A small robot's 46 g battery goes into its frame from the front. This part keeps it there through falls, and comes off for a battery change. Datum in mm: x from the middle, y up from the hip axes, z forward from the frame's front face.
- Frame window: x ±8.4, y −6.1 to 50.
- Screw holes in the frame at x ±11.5, y 20.8, for 1.7 mm screws.
- The battery's face lies at z −2.4. It may swell, so it must be pressed softly: a foam pad 14 × 40 and 3 thick, squeezed to 2.
- The battery's lead comes out at the top of the window.
- Hip forks move in front of the frame, from z 0.6. They turn about x ±18.5, y 0, are 17.4 wide, and swing up to 10° inward at their lower ends. Their upper ends are rounded about the same axes, and so reach up to y 8.7.
- Nothing may stand more than 4 in front of the frame.
- 20,000 a year.

The part is a cover and a spring seat at once: a flat plate in injection moulded ABS, 2 mm thick, with foam glued behind it.

The hip forks give it its outline. Above y 10 it is 20 mm wide and rests on the frame beside the window. Below that, the forks turn in the same depth, so it narrows to 16.8 mm, and its lower corners are rounded by 2.5 mm. It reaches down to y −7.2, over the sill, and up to y 45, which leaves 5 mm of window open for the lead.

Two ears carry the screws at mid height. A raised seat on the back, 0.4 mm high and 16.4 mm wide, drops into the window and locates the plate sideways before the screws go in. With 1.4 mm free below it and 6 mm above, it leaves the plate's height to the screws. It also sets the foam: from the seat at z −0.4 to the battery at z −2.4 there are the 2 mm asked for. With screw heads it stands about 3.4 mm proud.

The model, in CadQuery:

```python
"""Pack strap. It shuts the bay from the sill up, and leaves only its top open for the pack's lead; the seat of the pad locates it sideways in the frame's window.
The origin lies midway between the screws, on the frame's front face: y = 0 is 20.8 above the hip axes, from which STRAP_LOW, STRAP_WAIST, STRAP_TOP and STRAP_Z are measured."""

import cadquery as cq

DRAFT = 0.6
PLAY = 0.1  # between pieces that are fixed to each other
CLEARANCE = 1.9
BAY = 8.5
STRAP_LOW, STRAP_WAIST, STRAP_TOP, STRAP_W = -7.2, 10, 45, 20  # below its waist it keeps clear of the hip cheeks
STRAP_EARS, STRAP_T, STRAP_Z, STRAP_SCREW_X = (29.5, 6.5), 2, 20.8, 11.5
FOAM_SEAT = 0.4


def bar(x, y0, y1):
    """A rectangle from -x to x and from y0 to y1, on the frame's front face."""
    return cq.Workplane("XY").center(0, (y0 + y1) / 2).rect(2 * x, y1 - y0)


low, waist, top, seat = STRAP_LOW - STRAP_Z, STRAP_WAIST - STRAP_Z, STRAP_TOP - STRAP_Z, BAY - 3 * PLAY

strap = (
    bar(BAY - PLAY, low, 0).extrude(STRAP_T)
    .union(bar(STRAP_W / 2, waist, top).extrude(STRAP_T))
    .union(cq.Workplane("XY").rect(*STRAP_EARS).extrude(STRAP_T))
)
strap = strap.edges("|Z").edges("<Y").fillet(2.5)
strap = strap.edges("|Z").filter(lambda e: abs(e.Center().x) > BAY).fillet(1.2)
strap = strap.faces(">Z").edges().fillet(0.5)

strap = strap.union(bar(seat, low + 2.5, top - 1).extrude(-FOAM_SEAT, taper=DRAFT))

result = (
    strap.faces(">Z").workplane(origin=(0, 0, 0))
    .pushPoints([(-STRAP_SCREW_X, 0), (STRAP_SCREW_X, 0)])
    .hole(CLEARANCE)
)
```
